This plate is the backbone of a small ducted quadcopter: it carries four motors, the electronics and the posts of the upper deck. We need 800 a year.

Datum: the middle of the four rotors, x aft, y right, on the plate's top face.
- Motors at (±30, ±47.3): four M2 screws on a 9 mm circle, the first at 50° to x on the right, mirrored on the left; 5 mm shaft clearance. A duct's flat hub lies between motor and plate.
- Posts, M2 threaded, at (-35, ±12.9) and (41, ±12.9), in soft sleeves up to 6.2 mm across that the plate must support. A soft curved wall joins the two rear sleeves; its foot stands on the datum face too, and reaches back to x = 47.2 at y = ±5.8.
- Two board stacks, 20 × 20 mm M2, centred at (±16.8, 0).
- Two soft camera mounts, 4 mm thick, at |y| = 9.5 to 13.5. Each dips 2 mm below the datum face from x = -39.4 forward and must be held sideways without play.

Loads: 1.8 N thrust per motor; 40 N upward on any one motor seat in a hard landing. Mass aim: 20 g.

The landing decides the section. An arm 3.8 mm wide and 3 mm thick has a modulus of 5.7 mm³. With 40 N about 32 mm out, its root sees 225 MPa. 7075-T6 yields near 500 MPa, so I use it. The plate is routed from 3 mm sheet, with inside corners for a 2 mm cutter, and anodised.

Spine and arms are one piece, so no joint can work loose. Each arm ends in four 5 mm lobes, which keep the metal close to the motor screws. The nose hollow stops at x = -36 and leaves a 4.8 mm web that ties the front arms together.

Forks 3.9 mm wide pinch the 4 mm camera mounts by 0.05 mm a side. Ears round the posts support the sleeves.

For mass, the underside has pockets 2.2 mm deep over a 0.8 mm skin. Near the vent slots they are only 0.9 mm deep, and seats of the full 3 mm thickness remain round the stack screws. I estimate 17 g, to be weighed.

The model, in CadQuery:

```python
"""Bottom plate. Its underside is at z = 0, so the brief's datum face is at z = 3; x and y are the brief's."""

from math import atan2, cos, degrees, radians, sin, sqrt
import cadquery as cq

WHEELBASE = 112
ROTOR_X = 30
ROTOR_Y = sqrt((WHEELBASE / 2) ** 2 - ROTOR_X**2)
PLATE_T = 3
FRONT_POST_X, REAR_POST_X, POST_Y = -35, 41, 12.9
M2_CLEAR = 2.2
CAMERA_W, CHEEK_T = 19, 4  # micro camera, one M2 screw a side
KEY_NIP = 0.05
EDGE_BREAK = 0.25
CORNER_R = 1.2  # inside corners that the 2 mm router leaves
TIP_R = 0.4
NOSE_BAY_Y = 8.1
NOSE_BAY_R = 5.5
BOTTOM_NOSE_X = -36  # the hollow between the forks stops here: the web behind it ties the front arms together
INNER_HORN_X, OUTER_HORN_X, FORK_X = -42, -41, -38.3
FORK_Y0, FORK_Y1, HORN_Y = CAMERA_W / 2 + KEY_NIP, CAMERA_W / 2 + CHEEK_T - KEY_NIP, 14.8
FRONT_EAR_Y, FRONT_EAR_END_X = POST_Y + 3.1, -30.3  # reaches as far as a sleeve 6.2 across
REAR_EAR_R = 3
REAR_EAR_FROM = 120
REAR_EAR_TO = 25
SLOT_X0 = 9.2
MID_SLOT_L, MID_SLOT_W = 22, 3.2
SIDE_SLOT_L, SIDE_SLOT_W, SIDE_SLOT_Y = 14.8, 2.4, 5.75
POCKET_DEPTH, RELIEF_DEPTH, POCKET_RIM, POCKET_R = 2.2, 0.9, 0.8, 1.3
SPINE_Y, WAIST_Y, WAIST_X, WAIST_RUN = 12.1, 11.7, 4, 2
HIP_X, HIP_Y = 36, 13.2
ARM_W, ARM_ROOT_R, NOOK_R = 3.8, 2.5, 1.5
STACK_PITCH, STACK_X = 20, 16.8  # two 20 x 20 M2 board stacks
MOTOR_PCD, MOTOR_RELIEF_D = 9, 5  # 11xx to 13xx motor face: 4 x M2 on a 9 mm circle
MOTOR_HOLE_ANGLE = 50  # on the right arms; the left ones mirror it
LOBE_D = 5
TAIL_NOTCH_X, TAIL_NOTCH_Y = 35, 4.5
TAIL_HORN_X, TAIL_HORN_Y = 47.3, 5.8
STACK_SEAT = 4.4  # left between the pockets for a stack screw's head
SPINE_POCKET_Y, WAIST_POCKET_Y = 11.1, 10.5
FRONT_POSTS = [(FRONT_POST_X, side * POST_Y) for side in (-1, 1)]
REAR_POSTS = [(REAR_POST_X, side * POST_Y) for side in (-1, 1)]
ROTORS = [(end * ROTOR_X, side * ROTOR_Y) for side in (-1, 1) for end in (-1, 1)]
STACK_HOLES = [(end * STACK_X + i * STACK_PITCH / 2, j * STACK_PITCH / 2) for end in (-1, 1) for i in (-1, 1) for j in (-1, 1)]
MID_SLOTS = [(end * (SLOT_X0 + MID_SLOT_L / 2), 0) for end in (-1, 1)]
SIDE_SLOTS = [(end * (SLOT_X0 + SIDE_SLOT_L / 2), side * SIDE_SLOT_Y) for end in (-1, 1) for side in (-1, 1)]


def polar(radius, angle, x=0, y=0):
    return x + radius * cos(radians(angle)), y + radius * sin(radians(angle))


def motor_angle(y):
    """Direction of the first motor hole on the arm at y."""
    return MOTOR_HOLE_ANGLE if y > 0 else -MOTOR_HOLE_ANGLE


MOTOR_HOLES = [polar(MOTOR_PCD / 2, motor_angle(y) + 90 * k, x, y) for x, y in ROTORS for k in range(4)]


def corners(body, *points):
    """The body's upright edges nearest to the points."""
    upright = body.edges("|Z").vals()
    return body.newObject([
        min(upright, key=lambda e: (e.Center() - cq.Vector(x, y, PLATE_T / 2)).Length) for x, y in points
    ])


def nose_lines(nose_x, edge_y):
    """Right half of a plate's nose: the hollow, and the fork that keys a camera cheek."""
    run, drop = FRONT_POST_X - OUTER_HORN_X, FRONT_EAR_Y - HORN_Y
    horn_r = (run**2 + drop**2) / (2 * drop)  # level at the post
    horn_mid = polar(horn_r, 90 + degrees(atan2(drop, run)), FRONT_POST_X, FRONT_EAR_Y - horn_r)
    return (
        cq.Workplane("XY")
        .polyline([(nose_x, 0), (nose_x, NOSE_BAY_Y), (INNER_HORN_X, NOSE_BAY_Y), (INNER_HORN_X, FORK_Y0), (FORK_X, FORK_Y0),
                   (FORK_X, FORK_Y1), (OUTER_HORN_X, FORK_Y1), (OUTER_HORN_X, HORN_Y)])
        .threePointArc(horn_mid, (FRONT_POST_X, FRONT_EAR_Y))
        .tangentArcPoint((FRONT_EAR_END_X, edge_y), relative=False)
    )


def round_nose(body, nose_x):
    body = corners(body, (nose_x, NOSE_BAY_Y)).fillet(NOSE_BAY_R)
    body = corners(body, (FORK_X, FORK_Y0), (FORK_X, FORK_Y1)).fillet(CORNER_R)
    return corners(body, (INNER_HORN_X, NOSE_BAY_Y), (INNER_HORN_X, FORK_Y0), (OUTER_HORN_X, FORK_Y1), (OUTER_HORN_X, HORN_Y)).fillet(TIP_R)


def bottom_blank():
    half = (
        nose_lines(BOTTOM_NOSE_X, SPINE_Y)
        .polyline([(-WAIST_X - WAIST_RUN, SPINE_Y), (-WAIST_X, WAIST_Y), (WAIST_X, WAIST_Y),
                   (WAIST_X + WAIST_RUN, SPINE_Y), (ROTOR_X, SPINE_Y), (ROTOR_X, HIP_Y), (HIP_X, HIP_Y),
                   polar(REAR_EAR_R, REAR_EAR_FROM, REAR_POST_X, POST_Y)], includeCurrent=True)
        .threePointArc((REAR_POST_X, POST_Y + REAR_EAR_R), polar(REAR_EAR_R, REAR_EAR_TO, REAR_POST_X, POST_Y))
        .polyline([(TAIL_HORN_X, TAIL_HORN_Y), (TAIL_HORN_X, TAIL_NOTCH_Y), (TAIL_NOTCH_X, TAIL_NOTCH_Y), (TAIL_NOTCH_X, 0)],
                  includeCurrent=True)
        .close()
        .extrude(PLATE_T)
    )
    # Arms, each with a four-lobed motor pad
    arms = (
        cq.Workplane("XY")
        .pushPoints([(-ROTOR_X, SPINE_Y - 1), (ROTOR_X, SPINE_Y - 1)])
        .box(ARM_W, ROTOR_Y - SPINE_Y + 1, PLATE_T, centered=(True, False, False))
    )
    half = half.union(arms)
    for angle in (MOTOR_HOLE_ANGLE, MOTOR_HOLE_ANGLE + 90):
        lobes = (
            cq.Workplane("XY")
            .pushPoints([(-ROTOR_X, ROTOR_Y), (ROTOR_X, ROTOR_Y)])
            .slot2D(MOTOR_PCD + LOBE_D, LOBE_D, angle)
            .extrude(PLATE_T)
        )
        half = half.union(lobes)
    notches = []
    for x in (-ROTOR_X, ROTOR_X):
        # Between the lobes, then where the arm's sides run into them
        notches += [polar(LOBE_D / sqrt(2), MOTOR_HOLE_ANGLE + a, x, ROTOR_Y) for a in (-45, 45, 135)]
        notches += [(x + side * ARM_W / 2, ROTOR_Y - LOBE_D) for side in (-1, 1)]
    half = corners(half, *notches).fillet(CORNER_R)
    half = round_nose(half, BOTTOM_NOSE_X)
    inner, outer = ROTOR_X - ARM_W / 2, ROTOR_X + ARM_W / 2
    half = corners(half, (-inner, SPINE_Y), (inner, SPINE_Y), (outer, HIP_Y), (HIP_X, HIP_Y)).fillet(ARM_ROOT_R)
    half = corners(half, (-outer, HORN_Y), (TAIL_NOTCH_X, TAIL_NOTCH_Y)).fillet(NOOK_R)
    half = corners(half, (-WAIST_X, WAIST_Y), (WAIST_X, WAIST_Y)).fillet(ARM_ROOT_R)
    half = corners(half, (TAIL_HORN_X, TAIL_NOTCH_Y)).fillet(TIP_R)
    return half.mirror("XZ", union=True)


def vent_slots():
    return (
        cq.Workplane("XY")
        .pushPoints(MID_SLOTS)
        .slot2D(MID_SLOT_L, MID_SLOT_W)
        .pushPoints(SIDE_SLOTS)
        .slot2D(SIDE_SLOT_L, SIDE_SLOT_W)
        .extrude(PLATE_T)
    )


def pocket(x0, x1, y0, y1, depth=POCKET_DEPTH):
    """A pocket with its mirror images about both axes: length, width, depth and centres."""
    return x1 - x0, y1 - y0, depth, sorted({(i * (x0 + x1) / 2, j * (y0 + y1) / 2) for i in (-1, 1) for j in (-1, 1)})


GROUP_X0, GROUP_X1, GROUP_Y = SLOT_X0 - POCKET_RIM, SLOT_X0 + SIDE_SLOT_L + POCKET_RIM, SIDE_SLOT_Y + SIDE_SLOT_W / 2 + POCKET_RIM
STACK_CLEAR = (STACK_PITCH - STACK_SEAT) / 2
WAIST_POCKET_X = STACK_X - (STACK_PITCH + STACK_SEAT) / 2
BOTTOM_POCKETS = [
    pocket(-GROUP_X1, GROUP_X1, -GROUP_Y, GROUP_Y, RELIEF_DEPTH),
    pocket(STACK_X - STACK_CLEAR, STACK_X + STACK_CLEAR, SIDE_SLOT_Y, SPINE_POCKET_Y, RELIEF_DEPTH),
    pocket(STACK_X - STACK_CLEAR, STACK_X + STACK_CLEAR, GROUP_Y, SPINE_POCKET_Y),
    pocket(-GROUP_X0, GROUP_X0, -GROUP_Y, GROUP_Y),
    pocket(-WAIST_POCKET_X, WAIST_POCKET_X, -WAIST_POCKET_Y, WAIST_POCKET_Y),
]

plate = bottom_blank().faces(">Z").edges().chamfer(EDGE_BREAK)
plate = plate.cut(vent_slots())
for length, width, depth, centres in BOTTOM_POCKETS:
    plate = plate.cut(
        cq.Workplane("XY")
        .pushPoints(centres)
        .box(length, width, depth, centered=(True, True, False))
        .edges("|Z")
        .fillet(POCKET_R)
    )
holes = (
    cq.Workplane("XY")
    .pushPoints(FRONT_POSTS + REAR_POSTS + STACK_HOLES + MOTOR_HOLES)
    .circle(M2_CLEAR / 2)
    .pushPoints(ROTORS)
    .circle(MOTOR_RELIEF_D / 2)
    .extrude(PLATE_T)
)

result = plate.cut(holes)
```
